Please design the back of a rack power strip's case. It closes the case and carries the mounting points. Measure from the centre of its outer face, x along the bar, depth inwards.

It nests in a steel tray, 607.6 x 41.6 mm inside, whose floor is 42.8 mm deep with 1 mm inner bends. M3x4 countersunk screws come through the tray 10 mm deep, at x = -267, 0 and 267 on both sides and in the middle of both ends. Accessory M3 screws come 16 mm deep at x = ±287.

Two hanging pegs with 9.5 mm feet sit at x = ±155.575; one may carry 100 N. Brackets use four M4 screws on 25.4 mm squares centred at x = ±245. Pegs and brackets screw into bought blind clinch nuts for 5.4 mm holes. An M4 earth stud needs a 4 mm hole at x = -253.

An insulating film 35.9 mm wide lies inside from 11.5 mm depth. We build 20,000 a year, for dry rooms.

A flat plate has nowhere to take screws from the sides, so this is a second pan: 1.2 mm DC01 steel, 607 x 41 mm outside, blanked in a progressive die, folded and powder coated. The 0.3 mm gap all round has room for the powder on both parts.

The ends are 42.4 mm deep and seat in the tray's inner bends, which sets the cover's depth without a separate stop. The sides are 30 mm deep.

M3 needs more thread than 1.2 mm of sheet, so collars are drawn inwards by 1.1 mm, which gives 2.3 mm. Inside the walls there are 38.6 mm, so opposite collars leave 36.4 mm for the 35.9 mm film. The accessory collars near the ends are only 0.8 mm high, to clear the brake's punch.

Under each peg the sheet is embossed outwards by 1.5 mm, in a pad 25.4 mm across at its base. This stiffens the sheet where the 100 N comes in.

The model, in FreeCAD:

```python
"""Cover."""

import math

import FreeCAD as App
import Part
from FreeCAD import Vector

LENGTH = 610
WIDTH = 44
SHEET, BEND_R, CORNER_GAP = 1.2, 1, 0.2
COVER_GAP, COVER_DEPTH = 0.3, 30  # the gap has room for two coats of powder
COVER_END_DEPTH = 42.4  # its ends stand in the chassis's bends and set its depth
COVER_L, COVER_W = LENGTH - 2 * (SHEET + COVER_GAP), WIDTH - 2 * (SHEET + COVER_GAP)
M3 = 3
M4 = 4
SCREW_XS, SCREW_BACK = (-267, 0, 267), 10
SIDE_HOLE_XS = (-287, 287)
SIDE_HOLE_BACK = 16
COLLAR_H, SIDE_COLLAR_H = 1.1, 0.8  # those near the ends are lower, to clear the brake's punch
BRACKET_X, BRACKET_PITCH = 245, 25.4  # four M4 threads at each end take a rack bracket of 1.5 sheet, with M4x8 screws
BRACKET_HOLES = [(side * BRACKET_X + i * BRACKET_PITCH / 2, j * BRACKET_PITCH / 2) for side in (-1, 1) for i in (-1, 1) for j in (-1, 1)]
CLINCH_HOLE = 5.4
BACK_STUD_X = -253
PEG_PITCH = 311.15
PAD_D, PAD_H = 25.4, 1.5
PEG_XS = (-PEG_PITCH / 2, PEG_PITCH / 2)


def channel(width, height, thickness, radius):
    """Section of a folded U that stands on the x axis."""
    outer = radius + thickness
    half = width / 2
    bend_x = half - outer

    def line(x1, z1, x2, z2):
        return Part.LineSegment(Vector(x1, 0, z1), Vector(x2, 0, z2)).toShape()

    def bend(side, r):
        mid = r * math.sqrt(0.5)
        return Part.Arc(
            Vector(side * (bend_x + r), 0, outer),
            Vector(side * (bend_x + mid), 0, outer - mid),
            Vector(side * bend_x, 0, outer - r),
        ).toShape()

    return Part.Face(Part.Wire([
        line(-half, height, -half, outer),
        bend(-1, outer),
        line(-bend_x, 0, bend_x, 0),
        bend(1, outer),
        line(half, outer, half, height),
        line(half, height, half - thickness, height),
        line(half - thickness, height, half - thickness, outer),
        bend(1, radius),
        line(bend_x, thickness, -bend_x, thickness),
        bend(-1, radius),
        line(-half + thickness, outer, -half + thickness, height),
        line(-half + thickness, height, -half, height),
    ]))


def pan(length, width, depth, end_depth):
    """A folded pan, open to +z, whose sides overlap its ends."""
    bend = SHEET + BEND_R
    sides = [
        Part.makeBox(length, SHEET, depth - bend, Vector(-length / 2, y, bend))
        for y in (-width / 2, width / 2 - SHEET)
    ]
    end_width = width - 2 * (SHEET + CORNER_GAP)
    ends = [
        Part.makeBox(SHEET, end_width, end_depth - bend, Vector(x, -end_width / 2, bend))
        for x in (-length / 2, length / 2 - SHEET)
    ]
    along = channel(width, depth, SHEET, BEND_R)
    along.rotate(Vector(0, 0, 0), Vector(0, 0, 1), 90)
    along.translate(Vector(-(length / 2 - bend), 0, 0))
    along = along.extrude(Vector(length - 2 * bend, 0, 0))
    across = channel(length, end_depth, SHEET, BEND_R)
    across.translate(Vector(0, -(width / 2 - bend), 0))
    across = across.extrude(Vector(0, width - 2 * bend, 0))
    return along.fuse(across).multiFuse(sides + ends).removeSplitter()


def pads(z):
    """Cones under the pegs, from z up."""
    return [Part.makeCone(PAD_D / 2 - PAD_H, PAD_D / 2, PAD_H, Vector(x, 0, z)) for x in PEG_XS]


def on_sides(width, xs, z):
    """Places on both sides of a pan, facing out."""
    return [(Vector(x, side * width / 2, z), Vector(0, side, 0)) for side in (-1, 1) for x in xs]


def screw_places(length, width, z):
    return on_sides(width, SCREW_XS, z) + [(Vector(side * length / 2, 0, z), Vector(side, 0, 0)) for side in (-1, 1)]


cover = pan(COVER_L, COVER_W, COVER_DEPTH, COVER_END_DEPTH)
cover = cover.multiFuse(pads(-PAD_H))  # embossed pads under the pegs
cover = cover.cut(pads(SHEET - PAD_H)).removeSplitter()
cover = cover.makeFillet(SHEET / 2, [e for e in cover.Edges if e.CenterOfMass.z < -PAD_H + 0.01])

holes = [
    Part.makeCylinder(CLINCH_HOLE / 2, PAD_H + SHEET, Vector(x, y, -PAD_H))
    for x, y in BRACKET_HOLES + [(x, 0) for x in PEG_XS]
]
holes.append(Part.makeCylinder(M4 / 2, SHEET, Vector(BACK_STUD_X, 0, 0)))
cover = cover.cut(holes)

collars, threads = [], []
for places, height in ((screw_places(COVER_L, COVER_W, SCREW_BACK), COLLAR_H), (on_sides(COVER_W, SIDE_HOLE_XS, SIDE_HOLE_BACK), SIDE_COLLAR_H)):
    for point, out in places:  # tapped collars
        collars.append(Part.makeCylinder((M3 + SHEET) / 2, SHEET + height, point, out * -1))
        threads.append(Part.makeCylinder(M3 / 2, SHEET + height, point, out * -1))
cover = cover.multiFuse(collars).cut(threads).removeSplitter()

result = cover
Part.show(result)
```
